The back of a ball-catching net is a wide panel of 0.5 mm polyester mesh. Its lower hem is level and held by tabs; without help the cut edge would fray and stretch between them. Please design the reinforcement for one half of this hem.

Measure along the hem from the panel's middle. A notch for a pole begins at 709 mm, and nothing may reach into it. The tabs are at 205, 420 and 628 mm, so the longest free stretch is the 410 mm across the middle. Returned balls pull on the edge with about 5 N. The net is folded with the product, so the hem must stay supple. Each net has two halves: 12,000 pieces a year, for indoor use.

The edge needs something that won't stretch or fray and still folds, so I sew on a woven polyester tape rather than a cord or a stiff strip. It is 1 mm thick, twice the mesh, and 12 mm wide, which leaves room for stitching clear of the cut edge.

It is 709 mm long: from the panel's middle to the notch, with nothing standing into the pole's way. It passes all three tabs in one piece, so the pull of a ball between two of them runs along the tape to both. Only at the panel's middle, where the two halves' tapes meet, would the mesh have to carry it across. That joint lies at the centre of the longest free stretch, and there the bare edge would stretch and fray. So I lay a 60 mm length of the same tape over the joint and sew it 30 mm onto each half. It takes the pull from one tape to the other, and two layers of woven tape still fold. It is cut separately, one for each net, so the program draws the 709 mm tape alone.

The piece is a plain rectangle with no left or right, so one length serves both halves of the hem. It is cut from a roll of 12 mm tape, whose woven edges don't fray, with a hot knife that seals the ends.

CAD program (build123d, mm):

```python
"""Hem binding."""

from build123d import *

PIVOT_X = 111
OUTER_ROD = (610, 0)
TAPE_T = 1
TAPE_W = 12
POLE_X = OUTER_ROD[0]
NET_NOTCH_W = 24
Z = Vector(0, 0, 1)


def oblong(length, width):
    return [(-length / 2, -width / 2), (length / 2, -width / 2), (length / 2, width / 2), (-length / 2, width / 2)]


NOTCH_FROM = PIVOT_X + POLE_X - NET_NOTCH_W / 2
outline = oblong(NOTCH_FROM, TAPE_W)  # a separate 60 mm length is sewn over the joint of the two halves
holes = []
thickness = TAPE_T
radius = 0

with BuildPart() as flat:
    with BuildSketch() as face:
        Polygon(*outline, align=None)
        if radius:
            fillet(face.vertices(), radius)
        for x, y, d in holes:
            with Locations((x, y)):
                Circle(d / 2, mode=Mode.SUBTRACT)
    extrude(amount=thickness, dir=Z)

result = flat.part
```
